- One of a pair that supports an implant rod while it is bent. It turns as the rod draws in, so that the rod isn't scored.
- Datum: the roller's axis.
- Fixed axle Ø5.96.
- It sits in a channel 14 mm wide, whose floor is 11 mm below the axis. The other roller's axis is 43 mm away, and a tongue 15 mm long comes down midway between them.
- Rods of 3 to 6.35 mm lie square across it. The underside of the rod must be 7 mm above the axis and stay centred.
- Load 1.8 kN.
- Steam at 134 °C, with instrument oil.
- Two per cutter, 600 a year.

A groove centres the rod. Its radius is 4 mm, over the 3.2 mm of the largest rod, so no rod is pinched by the groove's edges. It is 2.5 mm deep in a Ø19 roller, which puts the rod 7 mm above the axis and leaves 4 mm of steel round the bore.

Ø19 clears the channel's floor by 1.5 mm. It also leaves 24 mm between the two rollers for the tongue. The length of 13.5 mm gives 0.5 mm of side play.

The rod is hard and presses on a small patch, so the roller is 420, turned and hardened to 50 HRC. The bore is ground to 6 mm for 0.04 mm of running play, and the groove is polished so that it doesn't mark the implant.

CAD program (CadQuery, mm):

```python
"""Roller."""

import cadquery as cq

EDGE = 0.5
ROLLER_D = 19
ROLLER_W = 13.5
GROOVE_R = 4
GROOVE_DEPTH = 2.5
AXLE_D = 6

groove = (
    cq.Workplane("XZ")
    .moveTo(ROLLER_D / 2 - GROOVE_DEPTH + GROOVE_R, 0)
    .circle(GROOVE_R)
    .revolve(360, (0, 0, 0), (0, 1, 0))
)

roller = (
    cq.Workplane("XY")
    .circle(ROLLER_D / 2)
    .extrude(ROLLER_W / 2, both=True)
    .edges("%CIRCLE")
    .chamfer(EDGE)
    .cut(groove)
    .faces(">Z")
    .workplane()
    .hole(AXLE_D)
)

result = roller
```
